In a small vacuum pump, this link carries a crank's motion to a rubber diaphragm. At the lower end it holds the outer ring of a ball bearing, 24 mm outside and 6 mm wide, whose centre runs round a 2 mm radius at 3,000 rpm. The crankcase walls are 18.5 mm from the centre of that circle.

At the upper end, the diaphragm's M5 stud screws in along the link's axis. The stud's shoulder lies 25.5 mm above the bearing's centre on a 10 mm shim, nominally 0.5 mm thick and picked from 0.1 to 1; the stud reaches 8 mm below its shoulder. The pull is up to 92 N each turn. The link must be light, since its mass shakes the pump. The air is dry and the room reaches 40 °C. 3,000 a year.

Low mass and a yearly run of 3,000 point to die-cast A380. The eye is 31 mm across, so it sweeps 17.5 mm and clears the crankcase by 1 mm. Its wall round the bearing is at least 3.3 mm thick and 8 mm wide, except under the stud's 11 mm deep drilled hole, where 2 mm less the drill's point is left and the shank on both sides carries the load. Taken as an unsupported ring, 0.32 x 92 x 13.8 / 14.5 = 28 MPa, well below the alloy's fatigue strength of about 140.

Aluminium grows more than the steel ring as it warms, so a press fit would loosen. The eye is bored to 24.03 mm for retaining compound instead. A 22 mm lip on one side and three punched lugs on the other also trap the ring.

The shank is 11 x 8 mm, with a 10 mm round boss merged into its end to back the whole shim. The end is faced 25 mm from the bored eye's centre, since that length sets the diaphragm's height. Its M5 thread is 9.5 mm deep, so the stud never bottoms, even on the thinnest shim.

The part in CadQuery (millimetres):

```python
"""Connecting rod. Retaining compound holds the bearing, warm or cold, between lip and stakes."""

from math import sqrt
import cadquery as cq

DRAFT = 1
STAKE_RIM, STAKE_W, STAKE_LUG = 1, 2, 0.5  # metal left standing beyond a bearing ring, and the lugs punched from it
BEARING_D = 24
BEARING_W = 6
BOND = 0.03
EYE_D, ROD_L, SHANK_W, SHANK_R, BOSS_D, BOSS_L, ROD_TAP, ROD_DRILL = 31, 25, 11, 5, 10, 6, 9.5, 11
EYE_W, EYE_LIP_D = BEARING_W + 2 * STAKE_RIM, 22
STUD_D = 5
STOCK = 0.5


def turned(points):
    """A profile of (radius, z) points, revolved about z."""
    return cq.Workplane("XZ").polyline(points).close().revolve(360, (0, 0), (0, 1))


def rod_casting():
    top = ROD_L + STOCK
    # centre of the neck fillet, and where it meets the eye
    y = SHANK_W / 2 + SHANK_R
    z = sqrt((EYE_D / 2 + SHANK_R) ** 2 - y**2)
    k = EYE_D / (EYE_D + 2 * SHANK_R)
    casting = (
        cq.Workplane("YZ")
        .moveTo(-SHANK_W / 2, top)
        .lineTo(SHANK_W / 2, top)
        .lineTo(SHANK_W / 2, z)
        .tangentArcPoint((k * y, k * z), relative=False)
        .threePointArc((0, -EYE_D / 2), (-k * y, k * z))
        .tangentArcPoint((-SHANK_W / 2, z), relative=False)
        .close()
        .extrude(EYE_W / 2, both=True, taper=3 * DRAFT)
    )
    return casting.union(
        turned([(0, EYE_D / 2), (EYE_W / 2 - 0.5, EYE_D / 2), (BOSS_D / 2, ROD_L - BOSS_L), (BOSS_D / 2, top), (0, top)])
    )


def rod_blank():
    face = cq.Workplane("ZY", origin=(-EYE_W / 2, 0, 0))
    end = cq.Workplane("XY", origin=(0, 0, ROD_L))
    return (
        rod_casting()
        .cut(end.rect(EYE_D, EYE_D).extrude(2 * STOCK))
        .copyWorkplane(face)
        .cboreHole(EYE_LIP_D, BEARING_D + BOND, STAKE_RIM + BEARING_W)
        .copyWorkplane(end)
        .hole(STUD_D, ROD_TAP)  # M5
        .copyWorkplane(end)
        .hole(4.2, ROD_DRILL)
    )


def stakes(radius, depth):
    return (
        cq.Workplane("ZY", origin=(depth - EYE_W / 2, 0, 0))
        .polarArray(radius, 30, 360, 3)
        .box(4 / 3 * STAKE_LUG, STAKE_W, STAKE_LUG)
    )


blank = rod_blank()
d = BEARING_D

result = (
    blank
    .cut(stakes(d / 2 + STAKE_LUG / 3, STAKE_LUG / 2))
    .union(stakes(d / 2 - STAKE_LUG / 3, STAKE_RIM - STAKE_LUG / 2))
)
```
